We need the underside of a small folding quadcopter, 200,000 a year. Origin: body centre on the table, z up, camera toward -x.

- Upper shell: seam at z 12.8, roughly 31.6 mm square. Its four pivot posts at (±16, ±16) end at z 10, 4.14 mm across. Screws, 1.4 mm with 2.7 mm heads, come up into them. The two shells will differ a little in size.
- Arms: eyes and 5 mm beams swing just above z 10.8; the one at (16, 16) from 45° to 155°, the others likewise by quarter turns.
- Cell: 27 x 20 x 7 mm, centred at x -0.4, top at z 10.8. It warms up in use.
- Flight board: 25 x 26 mm, underside z 12.5, with a tongue 9.2 mm wide that reaches out to y 13.6, lamps near (±5.3, ±12.1) shining down, an aerial wire leaving at (-6.9, -12.2).
- Switch knob: 1.4 wide, travel 1.5, centred z 11.8, facing +y.
- Lens: 5.3 across, at z 13.3.

A hard landing lifts one arm with 10 N, 14.7 mm from its pivot.

Moulded ABS, 0.9 mm thick, parted at the seam. The belly is a box round the cell, 27.2 x 20.5 mm inside at its floor, and its underside stays 2.9 mm off the table. Four slots of 12 x 1 mm bare the cell's underside to the air.

Each post stands in a socket 0.7 mm deep with a 0.9 mm floor for the screw to clamp. The rear right socket has 0.02 mm play a side and locates the shells. The front left one is a slot along the diagonal and stops them turning. The other two have 0.2 mm a side for the scatter of the mouldings.

The landing tips the post with 147 N·mm, so a rib 2.5 mm wide ties each lug to the belly. The lug's rim is cut away where the beam passes.

On the right, a straight cheek with a 3.4 mm slot leaves the knob 0.25 mm at each end of its travel, between two lamp windows. On the left, a notch open to the seam lets the aerial be laid in.

The part in CadQuery (millimetres):

```python
"""Lower shell."""

import math
import cadquery as cq

PIVOT = 16  # each arm pivot from the centre, in x and in y
OPEN = 45
FOLDED = 155
CORNERS = (0, 90, 180, 270)  # rear right, front right, front left, rear left
SEAM = 12.8  # height at which the two shells meet
WALL = 0.9  # both shells
DRAFT = 1
CORE_DRAFT = 0.6
SHUT_OFF = 3  # where the halves of a mould shut on each other
BAND_MID = (14.2, 0)
BAND_END = (15.8, 7.4)
WINDOW_W = 4.4  # gap in the right wall for the end of the board's tongue
BOSS_R = 4.85
CAP_UNDER = 17.6
FLANGE_R = 6
POST_D = 4.3
POST_END = 10
PIVOT_SCREW = (1.4, 5, 2.7, 1.15)
TRAY_UNDER = 9.8
TRAY_FLOOR = TRAY_UNDER + WALL
TRAY_HALF, TRAY_SLOPE = 13.7, 34  # the underside's half width, and the slope that rises from it
LUG_R, RIM_UNDER_R = 4.5, 5.4  # the rim's inside is flush with the bare lug's edge
RIM_GAP = 30  # the lug stays bare for so many degrees past the folded arm
SEAT_PLAY, SEAT_FLOAT = 0.02, 0.2  # round the posts: where a socket locates the shells, and where it lets their sizes differ
PIVOT_HOLE_D, HEAD_HOLE_D = PIVOT_SCREW[0] + 2 * SEAT_FLOAT, PIVOT_SCREW[2] + 2 * SEAT_FLOAT  # the screws float as far
COLLAR_D, COLLAR_END_D, COLLAR_END, SCREW_SEAT = 6.4, 4.3, 8, POST_END - WALL  # round each screw head
LUG_RIB_W, LUG_RIB_UNDER = 2.5, 8.6  # ties each collar to the belly's corner against a hard landing
BELLY_L, BELLY_W, BELLY_X = 29.2, 22.5, -0.4
BELLY_UNDER = 2.9
BELLY_R, BELLY_END_R = 3, 2  # along each side of the floor, and round each end
CHEEK_W = 8.6  # round the switch the right side runs straight down, between two windows
LAMP_WINDOW_W, LAMP_WINDOW_Y, LAMP_WINDOW_TOP = 3.7, 11.6, 11.6  # they let light out and air through
LAMP_SLOT_X, LAMP_SLOT_W, LAMP_SLOT_L = 4, 3.4, 1.5  # on the left side: at the front a notch up to the seam, into which the aerial is laid; at the rear a slot in the floor
VENT_L, VENT_W, VENT_PITCH, VENTS = 12, 1, 2.5, 2  # at each end of the belly's floor
VENT_X = 8.5
KNOB_SLOT_W, KNOB_SLOT_Z = 3.4, 11
BEAM_W = 5
BOARD_L = 25
BOARD_W = 26
BOARD_Z = 12.5
QUARTERS = ((1, 1), (-1, 1), (-1, -1), (1, -1))  # in the order of CORNERS
LENS_Z, LENS_X, LENS_D = 13.3, 15.7, 5.3
PIVOTS = [cq.Location((0, 0, 0), (0, 0, 1), a) * cq.Location((PIVOT, PIVOT, 0)) for a in CORNERS]
DETENT = 225  # from the rear right pivot toward the middle of the body
INWARD = [pivot * cq.Location((0, 0, 0), (0, 0, 1), DETENT) for pivot in PIVOTS]


def lean(height, draft=DRAFT):
    return height * math.tan(math.radians(draft))


def polar(radius, angle):
    return cq.Vector(radius * math.cos(math.radians(angle)), radius * math.sin(math.radians(angle)), 0)


def level(z, x=0, y=0):
    return cq.Workplane("XY", origin=(x, y, z))


def seam_outline():
    half = [BAND_MID, BAND_END, (BAND_END[0], BAND_END[0]), BAND_END[::-1]]
    return [polar(x, a) + polar(y, a + 90) for a in CORNERS for x, y in half]


def arm_sweep(under, height):
    """What the arm's beam passes over, about its pivot; the two straight sides are its stops."""
    half, swing, reach = BEAM_W / 2 + 0.02, FOLDED - OPEN, 2 * BOSS_R
    points = [
        polar(-half / math.sin(math.radians(swing / 2)), OPEN + swing / 2),
        polar(half, OPEN - 90) + polar(reach, OPEN),
        polar(1.5 * reach, OPEN + swing / 2),
        polar(half, FOLDED + 90) + polar(reach, FOLDED),
    ]
    return level(under).polyline(points).close().extrude(height)


def tray(inset=0):
    """The seam's outline carried down, with the slope under it and a cheek at the right side; with an inset, the room inside."""
    under = TRAY_UNDER + inset
    height = SEAM - TRAY_UNDER
    half = TRAY_HALF + lean(inset, TRAY_SLOPE) - inset / math.cos(math.radians(TRAY_SLOPE))
    top_half = half + lean(height, TRAY_SLOPE)
    outline = level(under).polyline(seam_outline()).close()
    if inset:
        outline = outline.offset2D(-inset, "intersection")
    return (
        level(under)
        .rect(2 * half, 2 * half)
        .workplane(offset=height)
        .rect(2 * top_half, 2 * top_half)
        .loft()
        .union(level(under).box(CHEEK_W - 2 * inset, PIVOT, height, centered=(True, False, False)))
        .intersect(outline.extrude(height))
    )


def belly(inset=0):
    """The cell's box, up to the seam; with an inset, the room inside."""
    length, width, height = BELLY_L - 2 * inset, BELLY_W - 2 * inset, SEAM - BELLY_UNDER
    narrowing = 2 * lean(height, CORE_DRAFT)
    return (
        level(SEAM + inset, BELLY_X)
        .rect(length, width)
        .workplane(offset=-height)
        .rect(length - narrowing, width - narrowing)
        .loft()
        .edges("|X and <Z")
        .fillet(BELLY_R - inset)
        .faces("<X or >X")
        .edges("not >Z")
        .fillet(BELLY_END_R - inset)
    )


def lug():
    """Round lug under the eye, with a rim where the arm doesn't pass."""
    sweep_area = arm_sweep(TRAY_UNDER, SEAM)
    bare = sweep_area.union(sweep_area.rotate((0, 0, 0), (0, 0, 1), RIM_GAP)).cut(
        level(TRAY_UNDER).circle(LUG_R).extrude(SEAM)
    )
    collar = cq.Solid.makeCone(
        COLLAR_END_D / 2, COLLAR_D / 2, TRAY_UNDER - COLLAR_END, pnt=cq.Vector(0, 0, COLLAR_END)
    )
    return (
        cq.Workplane("XZ")
        .polyline([(0, TRAY_UNDER), (RIM_UNDER_R, TRAY_UNDER), (FLANGE_R, SEAM), (0, SEAM)])
        .close()
        .revolve(360, (0, 0, 0), (0, 1, 0))
        .edges("<Z")
        .fillet(0.5)
        .cut(bare)
        .union(collar)
    )


def post_socket(play, slide):
    """Takes the end of a pivot post, with a lead-in; with a slide it is a slot along x."""
    across = POST_D - 2 * lean(CAP_UNDER - POST_END, CORE_DRAFT) + 2 * play
    lead_in = 0.15
    depth = TRAY_FLOOR - POST_END - lead_in

    def section(plane, growth):
        width = across + 2 * growth
        if slide:
            return plane.slot2D(width + 2 * slide, width)
        return plane.circle(width / 2)

    socket = section(section(level(POST_END), 0).workplane(offset=depth), lean(depth)).loft()
    mouth = section(
        section(level(POST_END + depth), lean(depth)).workplane(offset=lead_in), lean(depth) + lead_in
    ).loft()
    return socket.union(mouth)


def lower_room():
    """All that the core of the mould takes out of the lower shell."""
    room = tray(WALL)
    height = SEAM - TRAY_UNDER
    passage = level(TRAY_FLOOR).circle(LUG_R).extrude(height).union(arm_sweep(TRAY_FLOOR, height))
    for pivot in PIVOTS:
        room = room.union(cq.Workplane(obj=passage.val().moved(pivot)))
    room = room.union(belly(WALL))
    room = room.union(
        level(KNOB_SLOT_Z, 0, BOARD_W / 2).box(
            KNOB_SLOT_W, PIVOT / 4, SEAM + WALL - KNOB_SLOT_Z, centered=(True, False, False)
        )
    )
    # for the board's tongue
    room = room.union(
        level(BOARD_Z - 0.2, 0, BOARD_W / 2).box(WINDOW_W, PIVOT / 4, 2 * WALL, centered=(True, False, False))
    )
    # for the lens head
    room = room.union(
        cq.Workplane("YZ", origin=(-LENS_X, 0, LENS_Z)).circle(LENS_D / 2 + 0.1).extrude(LENS_X - BOARD_L / 2)
    )
    notch_h = SEAM - TRAY_UNDER + WALL
    growth = lean(notch_h, SHUT_OFF)
    notch = cq.Sketch().rect(LAMP_SLOT_W, BOSS_R).vertices().fillet(0.6)
    notch_top = cq.Sketch().rect(LAMP_SLOT_W + 2 * growth, BOSS_R + 2 * growth).vertices().fillet(0.6 + growth)
    room = room.union(
        level(TRAY_UNDER, -LAMP_SLOT_X - LAMP_SLOT_W / 2, -LAMP_WINDOW_Y - BOSS_R / 2)
        .placeSketch(notch, notch_top.moved(cq.Location(cq.Vector(0, 0, notch_h))))
        .loft()
    )
    # The rear right socket locates the shells, the slot across from it keeps them from turning, and the other two are wide.
    for inward, play, slide in zip(INWARD, (SEAT_PLAY, SEAT_FLOAT, SEAT_PLAY, SEAT_FLOAT), (0, 0, SEAT_FLOAT, 0)):
        room = room.union(cq.Workplane(obj=post_socket(play, slide).val().moved(inward)))
    return room


def make_lower_shell():
    shell = tray()
    one_lug = lug().val()
    for pivot in PIVOTS:
        shell = shell.union(cq.Workplane(obj=one_lug.moved(pivot)))
    shell = shell.union(belly())

    rib_h = SEAM - WALL - LUG_RIB_UNDER
    for sx, sy in QUARTERS:
        pivot = cq.Vector(sx * PIVOT, sy * PIVOT, SEAM - WALL)
        corner = cq.Vector(BELLY_X + sx * (BELLY_L / 2 - BELLY_R), sy * (BELLY_W / 2 - BELLY_R), SEAM - WALL)
        along = pivot - corner
        rib_l = along.Length + LUG_RIB_W
        shell = shell.union(
            cq.Workplane(cq.Plane((pivot + corner) * 0.5, along, cq.Vector(0, 0, 1)))
            .slot2D(rib_l, LUG_RIB_W)
            .workplane(offset=-rib_h)
            .slot2D(rib_l - 2 * lean(rib_h), LUG_RIB_W - 2 * lean(rib_h))
            .loft()
        )

    shell = shell.cut(lower_room())
    shell = shell.cut(level(0).rarray(2 * PIVOT, 2 * PIVOT, 2, 2).circle(HEAD_HOLE_D / 2).extrude(SCREW_SEAT))
    shell = shell.cut(level(SCREW_SEAT).rarray(2 * PIVOT, 2 * PIVOT, 2, 2).circle(PIVOT_HOLE_D / 2).extrude(SEAM))

    # the lamps shine down through these
    window_x, window_h = (CHEEK_W + LAMP_WINDOW_W) / 2, LAMP_WINDOW_TOP - TRAY_UNDER
    for x, y, width, length in (
        (window_x, LAMP_WINDOW_Y, LAMP_WINDOW_W + 0.1, BOSS_R),
        (-window_x, LAMP_WINDOW_Y, LAMP_WINDOW_W + 0.1, BOSS_R),
        (LAMP_SLOT_X + LAMP_SLOT_W / 2, -LAMP_WINDOW_Y - LAMP_SLOT_L, LAMP_SLOT_W, LAMP_SLOT_L),
    ):
        shell = shell.cut(
            level(TRAY_UNDER, x, y)
            .box(width, length, window_h, centered=(True, False, False))
            .edges("|Z")
            .fillet(0.6)
        )

    vents = [(x + (i - (VENTS - 1) / 2) * VENT_PITCH, 0) for x in (VENT_X, -VENT_X) for i in range(VENTS)]
    return shell.cut(level(BELLY_UNDER).pushPoints(vents).slot2D(VENT_L, VENT_W, 90).extrude(WALL))


result = make_lower_shell()
```
